Each wheel axle of a small robot runs in two 6002-2RS bearings, 15 × 32 × 9 mm. Something must keep their outer rings apart.

- The facing sides of the bearings are 26 mm apart, set by a sleeve between the inner rings. That sleeve is 19 mm outside, 15.2 mm inside and 26 mm long.
- The seat round the bearings is 31.98 to 32.01 mm across.
- Only the outer rings may be touched; the rubber seals beside them must stay free.
- Before the axle goes in, the inner sleeve lies loose. It must stay near enough to the middle for a 15 mm axle with a 0.5 mm chamfer to find its bore.
- Axial load is light. The space is closed and dry.
- 40 a year.

A plain ring does both jobs: it spaces the outer rings and cradles the loose inner sleeve. I turn it from 6061-T6 bar, as the load is light and the space is dry.

The length is 26 mm, the same as the inner sleeve, so the two bearings are not forced against each other. That holds only if the two lengths agree within 0.02 mm, so I face ring and sleeve to match: the usual ±0.2 mm would use up the bearings' small end play and load their balls. The outside is 31.8 mm, which slides into the tightest seat with 0.18 mm to spare.

The bore is 19.8 mm. The inner sleeve can then sag by 0.4 mm, and the ring in its seat by 0.1 mm. The axle's 14 mm tip still finds the 15.2 mm bore, which allows 0.6 mm, so the axle lifts the sleeve into line as it enters. A wider bore would let the sleeve drop and block the axle.

That small bore would rub on the bearings' seals. Chamfers of 4 mm at both ends open it to 27.8 mm there, and only a narrow face near the rim touches the outer rings.

The model, in FreeCAD:

```python
"""Outer spacer. Its bore centres the inner spacer until the axle is in; the wide chamfers clear the bearings' seals."""

import FreeCAD as App
import Part
from FreeCAD import Vector

BEARING_D = 32
BEARING_GAP = 26
COLLAR_D = 19


def rims(shape, diameter):
    """Circular edges of the given diameter."""
    return [
        e for e in shape.Edges
        if isinstance(e.Curve, Part.Circle) and abs(e.Curve.Radius - diameter / 2) < 1e-6
    ]


bore = COLLAR_D + 0.8
d = BEARING_D - 0.2
length = BEARING_GAP
inner = 4
outer = 0.3

ring = Part.makeCylinder(d / 2, length).cut(Part.makeCylinder(bore / 2, length))
ring = ring.makeChamfer(inner, rims(ring, bore))
ring = ring.makeChamfer(outer, rims(ring, d))

result = ring
Part.show(result)
```
